We need a cover for the underside of a robot arm's base. It closes the wiring space against dust and splashes and comes off when someone has to get at the supply socket. The base stands flat on a table, and everything must stay above that surface.

Measured up from the table: the underside has a round recess, 114.6 mm across, whose floor is 5 mm up. Four M3 threads open in that floor on a 107 mm circle, at 0, 90, 180 and 270°. Inside them a foam ring, 93.8 to 100.6 mm across and 1.5 mm thick, is stuck in a seat 1 mm deeper than the floor. The cover has to press it flush. The only load is the foam's push. We build 1,000 a year.

The cover only has to stay flat against a soft foam ring, so a plain disc of 5052 sheet is enough. Laser cutting makes it in one step, with no bend and no tool to pay for.

The height decides the thickness. The recess is 5 mm deep and an M3 cap screw has a 3 mm head. With 1.5 mm sheet the heads end 0.5 mm above the table; 2 mm sheet would bring them level with it.

The disc is 114 mm across, which leaves 0.3 mm all round in the recess. Four 3.4 mm holes on the 107 mm circle leave 1.8 mm of metal to the rim. Resting on the recess floor, the plate squeezes the foam from 1.5 to 1 mm.

The model, in build123d:

```python
"""Base plate. z = 0 is its underside, which sits 3.5 mm above the table; z points up."""

import math
from collections import namedtuple
from build123d import *

Bolts = namedtuple("Bolts", "d length circle count start")  # screws, pins or pillars, evenly spaced from the angle start
PITCH = {2: 0.4, 2.5: 0.45, 3: 0.5, 4: 0.7, 5: 0.8, 6: 1, 8: 1.25}
CLEARANCE = {2: 2.4, 2.5: 2.9, 3: 3.4, 4: 4.5, 5: 5.5, 6: 6.6, 8: 9}
HEAD = {2: (3.8, 1.5), 2.5: (4.5, 2), 3: (5.5, 2.5), 4: (7, 3), 5: (8.5, 4), 6: (10, 5), 8: (13, 6)}  # ISO 4762: head, key
BASE_PLATE = (114, 1.5)
BASE_PLATE_SCREWS = Bolts(3, 8, 107, 4, 0)


def polar(r, angle):
    return r * math.cos(math.radians(angle)), r * math.sin(math.radians(angle))


def angles(bolts):
    return [bolts.start + k * 360 / bolts.count for k in range(bolts.count)]


def spots(bolts):
    return [polar(bolts.circle / 2, a) for a in angles(bolts)]


UP = (Align.CENTER, Align.CENTER, Align.MIN)
DOWN = (Align.CENTER, Align.CENTER, Align.MAX)
Holes = namedtuple("Holes", "kind d depth mouths blind head sink pitch", defaults=(False, 0, 0, None))


def mouths(where, z, facing):
    """Mouths on a face at z that looks up (1) or down (-1)."""
    return [Location((x, y, z), (0 if facing > 0 else 180, 0, 0)) for x, y in (spots(where) if isinstance(where, Bolts) else where)]


def clear(bolts, z, facing, depth, sink=0):
    return Holes("drill", CLEARANCE[bolts.d], depth, mouths(bolts, z, facing), head=HEAD[bolts.d][0] + 0.5 if sink else 0, sink=sink)


def pilot_of(holes):
    """Diameter and depth of the drill that comes before a tap or reamer."""
    if holes.kind == "tap":
        pitch = holes.pitch or PITCH[holes.d]
        return round(holes.d - pitch, 2), holes.depth + 3 * pitch * holes.blind
    if holes.kind == "ream":
        return round(round(holes.d, 1) - 0.15, 2), holes.depth
    return holes.d, holes.depth


def drill(*sets):
    """Cuts sets of holes into the part that is being built."""
    for holes in sets:
        with Locations(*holes.mouths):
            Cylinder(holes.d / 2, holes.depth, align=DOWN, mode=Mode.SUBTRACT)
            if holes.blind and holes.kind == "tap":
                d, depth = pilot_of(holes)
                Cylinder(d / 2, depth, align=DOWN, mode=Mode.SUBTRACT)
            if holes.sink:
                Cylinder(holes.head / 2, holes.sink, align=DOWN, mode=Mode.SUBTRACT)


with BuildPart() as plate:
    Cylinder(BASE_PLATE[0] / 2, BASE_PLATE[1], align=UP)
    drill(clear(BASE_PLATE_SCREWS, 0, -1, BASE_PLATE[1]))

result = plate.part
```
